This part holds the servo that swings the left leg of a walking robot fore and aft. The servo lies on top of the pelvis, with its shaft pointing inward. The datum is the middle of the servo's case, on the underside of its lugs.

- Servo: case 40.4 mm long and 20 mm high, lying fore and aft; lug holes for M4 on 49.5 x 10 mm; shaft 10.1 mm behind the datum.
- Pelvis top: 15.4 mm below the datum, ending 4.1 mm behind it.
- M3 threads in the pelvis: 15.5 mm inward, 3 and 31 mm ahead.
- The servo's horn is a 23 mm disc with an arm, which reaches 20.3 mm from the shaft and swings below the pelvis top's level, behind the pelvis. Its parts start 12.5 mm inward of the datum.
- The push rod runs down about 26 mm behind the datum.
- Rod force: 120 N in use; with the servo stalled, 245 N at mid-travel and up to 470 N at the end.
- One a year.

The lugs and the pelvis need faces at right angles, so I start from 25.4 mm angle. It is sawn 80 mm long, notched and drilled. A 41 mm notch, open at the top, lets the servo drop in with 0.3 mm at each end. Two M4 screws at opposite corners hold the lugs.

The lower leg lies on the pelvis and overhangs its rear. There a 30 mm wide gap, starting 3 mm behind the datum and 9 mm from the lug face, lets horn and rod pass, with 3.5 mm sideways to the horn's parts and 1.3 mm from the gap's front edge to the horn's disc.

That gap makes the smallest section: 13.8 mm of the lower leg and a 0.3 mm lip, about 51 mm³ in bending. The rear lug pulls 21.75 mm away from it, so a stall at the end of travel, 470 N, gives 470 × 21.75 / 51 = 200 MPa. When the rod pushes up, the leg is also bent at its rear screw, 27.75 mm from the lug, where about 79 mm³ is left: 470 × 27.75 / 79 = 165 MPa. So the angle is 4.8 mm thick and of 6061-T6, which yields at about 275 MPa. Angle of 3 mm has only about 26 mm³ at the rear screw. It would hold a stall at mid-travel, with 245 × 27.75 / 26 = 261 MPa, but one at the end of travel would bend it: 470 × 27.75 / 26 = 502 MPa, 1.8 times the yield.

The servo lies only 0.6 mm above the thick lower leg, so if the angle's inner corner is rounded, it is milled square there. The pelvis screws are M3 x 16, to reach through the leg into their threads. The front upper corner is rounded to 8 mm.

The model, in build123d:

```python
"""Left pelvis bracket.

The origin is the brief's datum; x runs forward, y up and z inward.
Sizes whose names end in _Y run rearward from the hip's axis, which lies 34 mm ahead of the datum.
"""

from build123d import *

ANGLE_LEG, ANGLE_WALL, HIP_ANGLE_WALL = 25.4, 2, 4.8  # this bracket is of the thicker angle, which holds a stall at the end of travel
CLEAR_M3 = 3.4
CLEAR_M4 = 4.5
RIVET_HOLE = 5
RIVET_NUT_HEAD, RIVET_NUT_HT = 6, 0.5
SERVO_W = 20
LUG_PITCH = 49.5
LUG_ACROSS = 10
BRACKET_LENGTH = 80
NOTCH_W, NOTCH_PLAY = 41, 0.3  # the standard servo's window
CUTTER_R = 1.5  # in the corners of notches and windows
EAR_R = 8  # the left pelvis bracket's front corner
SERVO_OUT = ANGLE_LEG - SERVO_W / 2  # from the bracket's back to the servo's middle
FLANGE_HOLE_Z = 15.5
PELVIS_BRACKET_SCREWS_Y = (3, 31)
ROD_GAP_Y, ROD_GAP_FROM = (37, 67), 9  # where horn and rod dip through the pelvis bracket
PELVIS_SERVO_Y = 34
UP = (Align.CENTER, Align.CENTER, Align.MIN)
Y = Vector(0, 1, 0)
Z = Vector(0, 0, 1)
LUG_SCREWS = [(side * LUG_PITCH / 2, -side * LUG_ACROSS / 2) for side in (-1, 1)]  # two corners, crosswise
PELVIS_LUG_SCREWS = [(u, -v) for u, v in LUG_SCREWS]


def bracket_holes(flange_screws, lug_screws=LUG_SCREWS, wall=ANGLE_WALL):
    return [
        *[(Vector(u, v, -wall), Z, CLEAR_M4, wall + 2) for u, v in lug_screws],
        *[(Vector(u, -SERVO_OUT, FLANGE_HOLE_Z), Y, CLEAR_M3, wall + 2) for u in flange_screws],
    ]


def pelvis_bracket_screws(hand):
    """hand: 1 on the right, where the bracket's x runs rearward; -1 on the left."""
    return [hand * (y - PELVIS_SERVO_Y) for y in PELVIS_BRACKET_SCREWS_Y]


def pelvis_bracket_holes(hand):
    return bracket_holes(pelvis_bracket_screws(hand), PELVIS_LUG_SCREWS, HIP_ANGLE_WALL)


def drill(holes):
    for mouth, way, d, depth in holes:
        with Locations(Plane(mouth, z_dir=way)):
            Cylinder(d / 2, depth, align=UP, mode=Mode.SUBTRACT)
            if d == RIVET_HOLE:  # a countersink for rivet nuts; this bracket has none
                Cone(RIVET_NUT_HEAD / 2, d / 2, RIVET_NUT_HT, align=UP, mode=Mode.SUBTRACT)


def servo_bracket(length, holes, wall=ANGLE_WALL):
    with BuildPart() as bracket:
        with BuildSketch(Plane.YZ):
            with Locations((-SERVO_OUT, -wall)):
                Rectangle(ANGLE_LEG, wall, align=Align.MIN)
                Rectangle(wall, ANGLE_LEG, align=Align.MIN)
        extrude(amount=length / 2, both=True)
        with BuildSketch():
            with Locations((0, -SERVO_W / 2 - NOTCH_PLAY)):
                RectangleRounded(NOTCH_W, ANGLE_LEG, CUTTER_R, align=(Align.CENTER, Align.MIN))
        extrude(amount=-wall, mode=Mode.SUBTRACT)
        drill(holes)
    return bracket.part


def rod_gap(hand):
    """Middle and width of the gap in a pelvis bracket's flange."""
    return hand * (sum(ROD_GAP_Y) / 2 - PELVIS_SERVO_Y), ROD_GAP_Y[1] - ROD_GAP_Y[0]


def pelvis_bracket(hand):
    middle, width = rod_gap(hand)
    with BuildPart() as bracket:
        add(servo_bracket(BRACKET_LENGTH, pelvis_bracket_holes(hand), HIP_ANGLE_WALL))
        with BuildSketch(Plane.XZ.offset(SERVO_OUT)):
            with Locations((middle, ROD_GAP_FROM)):
                RectangleRounded(width, ANGLE_LEG, CUTTER_R, align=(Align.CENTER, Align.MIN))
        extrude(amount=-HIP_ANGLE_WALL, mode=Mode.SUBTRACT)
    return bracket.part


with BuildPart() as bracket:
    add(pelvis_bracket(-1))
    fillet(bracket.edges().filter_by(Axis.Z).group_by(Axis.Y)[-1].sort_by(Axis.X)[-1], EAR_R)

result = bracket.part
```
